A gripper's jaws meet under an opening in the middle of its face. Something must close that opening against dust, and back the driving wedge inside while the fitter pushes the piston onto it from behind.

- Housing: round recess 41.6 mm across and 2 mm deep, with three M3 threads at radius 16, 120° apart, 4.25 mm deep.
- Screws: M3 × 6 countersunk, flush.
- Jaws: they slide 0.2 mm below the recess floor. Outside the recess they rise to 3 mm above that floor, and when closed the rise comes to 21 mm from the centre.
- Fingers lie on top of that rise and may reach inward, so nothing may stand above it.
- Load: hand force from behind, no working load.
- Quantity: 500 a year. It is the face that the user sees.

This is a flat disc with three holes, so it is laser-cut from brushed stainless 304 sheet and countersunk. It needs no coating.

At 41 mm it drops into the recess with 0.3 mm all round, and its edge stays 0.5 mm clear of the jaws' rise when they are closed.

The thickness is 2.5 mm. An M3 head needs about 1.7 mm of countersink, which leaves some 0.8 mm of straight hole under it. The face then stands 0.5 mm out of the recess but still 0.5 mm below the finger seats. The 6 mm screws reach 3.5 mm into the housing, short of the end of their threads. The underside is plain, because the jaws pass only 0.2 mm beneath it.

The model, in build123d:

```python
"""Front plate."""

from build123d import *

CLEARANCE = {2.5: 2.9, 3: 3.4, 4: 4.5, 8: 8.5}
SUNK_HEAD = 2.24
SIDE_ANGLES = (30, 150, 270)
PLATE_D = 41
PLATE_T = 2.5
PLATE_SCREW_R = 16
PLATE_SCREW_M = 3


def sunk_hole(m, depth):
    CounterSinkHole(CLEARANCE[m] / 2, SUNK_HEAD * m / 2, depth, 90)


with BuildPart() as plate:
    with BuildSketch():
        Circle(PLATE_D / 2)
    extrude(amount=PLATE_T)
    with Locations((0, 0, PLATE_T)), PolarLocations(PLATE_SCREW_R, 3, SIDE_ANGLES[0]):
        sunk_hole(PLATE_SCREW_M, PLATE_T)

result = plate.part
```
